Design the holder for a plain-barrel proximity switch, 8 mm in diameter, on the end of a pneumatic gripper.

- It sits against a flat end face of the housing. That face is 50 mm wide and runs from the gripper's mounting face down to a step 25 mm below it. The step stands out 12 mm, and a slot for the switch, 10.6 mm wide, runs through its middle from 3 mm off the face to its outer edge. A robot plate covers the mounting face.
- The face has two M3 threads, 8 mm to one side of its middle, 10 and 19 mm below the mounting face.
- The switch stands parallel to the end face, its axis 7.25 mm out from it and in the middle of its width. It looks down through the slot in the step.
- The user slides the switch to set its distance, then locks it with one hand tool, many times over.
- Loads are the switch, its lead and robot accelerations. Oil mist.
- Needed: 20,000 a year.

At 20,000 a year, and with several pockets, this is a moulding, in PA6 with 30 % glass so that it keeps its clamping force. The block is 14.5 mm deep and leaves 3.2 mm of wall on each side of the switch's bore.

Fixing and clamping are separate, so that setting the switch never loosens the holder. Two M3 screws hold one side to the housing. On the other side a 0.5 mm slit runs from the bore to the edge, and a third M3 screw pulls it shut. Plastic threads would wear with repeated setting, so that screw turns in a steel nut, held in a hexagonal pocket that opens toward the housing.

The bore is cored small with draft, then drilled to 8.1 mm so that it grips along its whole length. The slit is sawn, since a 0.5 mm blade would be weak in a mould. Four pockets from the housing side thin the thick places.

The model, in build123d:

```python
"""A sensor holder, where it sits on the gripper.

The origin is the middle of the mounting face, 40 mm in from the end face; x points out of the end face, z up out of the mounting face.
"""

import math
from collections import namedtuple
from build123d import *

G18 = 9.73  # ISO 228 G1/8
CORE = {2: 1.6, 2.5: 2.05, 3: 2.5, 4: 3.3, 5: 4.2, 6: 5, G18: 8.8}
CLEAR = {2: 2.4, 2.5: 2.9, 3: 3.4, 4: 4.5, 6: 6.6}  # ISO 273 medium
POINT, JIG_POINT, FLAT = 140, 118, 180  # drill points
REAM_STOCK = 0.2
LEAD = 0.3  # lead-in at the mouth of threads and seats
DRAFT, MOULD_R = 1, 0.7  # on mouldings and die castings: degrees, and the radius of corners
GAP = 0.3  # between faces that must not touch
DOWN = (0, 0, -1)
LEFT = (-1, 0, 0)
BACK = (0, 1, 0)
Drilling = namedtuple("Drilling", "kind at into d deep lead thread point", defaults=(0, 0, POINT))


def drilled(at, into, d, deep, lead=0, point=POINT):
    return Drilling("drill", at, into, d, deep, lead, 0, point)


def counterbored(at, into, d, deep, lead=0):
    return Drilling("drill", at, into, d, deep, lead, point=FLAT)


A_HEAD_LENGTH = 80
A_STEP_LEVEL = 25
A_HOLDER, A_HOLDER_TOP, A_HOLDER_R = (14.5, 25), 5.5, 2
A_HOLDER_SCREWS, A_CLAMP_SCREW, A_HOLDER_SLIT = ((-8, 10), (-8, 19)), (7.7, 15), 0.5
A_HOLDER_CORE_Y = (5.4, 10.8)  # pockets on each side of the switch's bore
A_HOLDER_CORES = ((-1, 13.1, 15.9, 10.5), (-1, 21.9, 23.7, 10), (1, 7.2, 10.8, 12.5), (1, 19.2, 23.3, 12.5))  # side, levels, depth
A_NUT, A_NUT_X = (5.5, 2.4), 44.6  # ISO 4032 M3, in a moulded pocket
A_HOLDER_SEAT_X, A_CLAMP_SEAT_X = 51.5, 51.2  # under the screws' heads; the slit shuts before the clamp screw bottoms
A_END = A_HEAD_LENGTH / 2
A_HOLDER_END, A_SENSOR_X = A_END + A_HOLDER[0], A_END + A_HOLDER[0] / 2
A_SWITCH_BORE = drilled((A_SENSOR_X, 0, -A_HOLDER_TOP), DOWN, 8.1, 20, point=JIG_POINT)  # for a plain 8 mm proximity switch
A_HOLDER_HOLES = [
    *[counterbored((A_HOLDER_END, y, -level), LEFT, 6, A_HOLDER_END - A_HOLDER_SEAT_X) for y, level in A_HOLDER_SCREWS],
    counterbored((A_HOLDER_END, A_CLAMP_SCREW[0], -A_CLAMP_SCREW[1]), LEFT, 6, A_HOLDER_END - A_CLAMP_SEAT_X)]


def plan(depth):
    """Sketches in x and y, at a depth under the mounting face; extrudes upward."""
    return Plane.XY.offset(-depth)


def end(x):
    """Sketches in y and depth; extrudes toward the left."""
    return Plane((x, 0, 0), x_dir=BACK, z_dir=LEFT)


def span(u0, u1, v0, v1, r=0, mode=Mode.ADD):
    """A rectangle by its limits."""
    with Locations(((u0 + u1) / 2, (v0 + v1) / 2)):
        if r:
            RectangleRounded(abs(u1 - u0), abs(v1 - v0), r, mode=mode)
        else:
            Rectangle(abs(u1 - u0), abs(v1 - v0), mode=mode)


def pilot(hole):
    """The drill that goes before the tap or reamer."""
    return {"tap": CORE.get(hole.d), "ream": hole.d - REAM_STOCK}.get(hole.kind, hole.d)


def drill(holes):
    """Cuts each hole with its lead-in, thread or reamed length, and drill point."""
    for h in holes:
        r, core = h.d / 2, pilot(h) / 2
        wall = [(r + h.lead, 0), (r, h.lead)] if h.lead else [(r, 0)]
        wall += [(r, h.thread), (core, h.thread)] if h.thread else []
        tip = core * math.tan(math.radians(90 - h.point / 2))
        mouth = Plane(h.at, z_dir=h.into)
        with BuildSketch(Plane(h.at, x_dir=mouth.x_dir, z_dir=-mouth.y_dir)) as section:
            Polygon((0, 0), *wall, (core, h.deep), (0, h.deep + tip), align=None)
        revolve(section.sketch, Axis(h.at, h.into), mode=Mode.SUBTRACT)


def a_holder_pin():
    """Cores the switch's bore, which is then drilled to size."""
    with BuildPart() as pin:
        with BuildSketch(plan(A_STEP_LEVEL)):
            with Locations((A_SENSOR_X, 0)):
                Circle((A_SWITCH_BORE.d - GAP) / 2)
        extrude(amount=A_STEP_LEVEL - A_HOLDER_TOP, taper=DRAFT)
    return pin.part


def a_holder_moulding():
    with BuildPart() as holder:
        with BuildSketch(end(A_END)):
            span(-A_HOLDER[1] / 2, A_HOLDER[1] / 2, A_HOLDER_TOP, A_STEP_LEVEL, A_HOLDER_R)
        extrude(amount=-A_HOLDER[0], taper=DRAFT / 2)
        chamfer(holder.faces().sort_by(Axis.X)[-1].edges(), LEAD)
        for s, top, bottom, deep in A_HOLDER_CORES:  # cored from the housing's side
            with BuildSketch(end(A_END)):
                span(*[s * y for y in A_HOLDER_CORE_Y], top, bottom, MOULD_R)
            extrude(amount=-deep, taper=DRAFT, mode=Mode.SUBTRACT)
        with BuildSketch(end(A_NUT_X)):
            with Locations(A_CLAMP_SCREW):
                RegularPolygon((A_NUT[0] + 0.1) / 2, 6, major_radius=False, rotation=90)
        extrude(amount=A_NUT_X - A_END, taper=-DRAFT, mode=Mode.SUBTRACT)
        with BuildSketch(end(A_HOLDER_SEAT_X)):
            with Locations(*A_HOLDER_SCREWS, A_CLAMP_SCREW):
                Circle(CLEAR[3] / 2)
        extrude(amount=A_HOLDER_SEAT_X - A_END, taper=-DRAFT, mode=Mode.SUBTRACT)
        add(a_holder_pin(), mode=Mode.SUBTRACT)
        drill(A_HOLDER_HOLES)
    return holder.part


with BuildPart() as holder:
    add(a_holder_moulding())
    with BuildSketch(plan(A_STEP_LEVEL)):  # sawn slit
        span(A_SENSOR_X - A_HOLDER_SLIT / 2, A_SENSOR_X + A_HOLDER_SLIT / 2, 0, A_HOLDER[1])
    extrude(amount=A_STEP_LEVEL, mode=Mode.SUBTRACT)
    drill([A_SWITCH_BORE])

result = holder.part
```
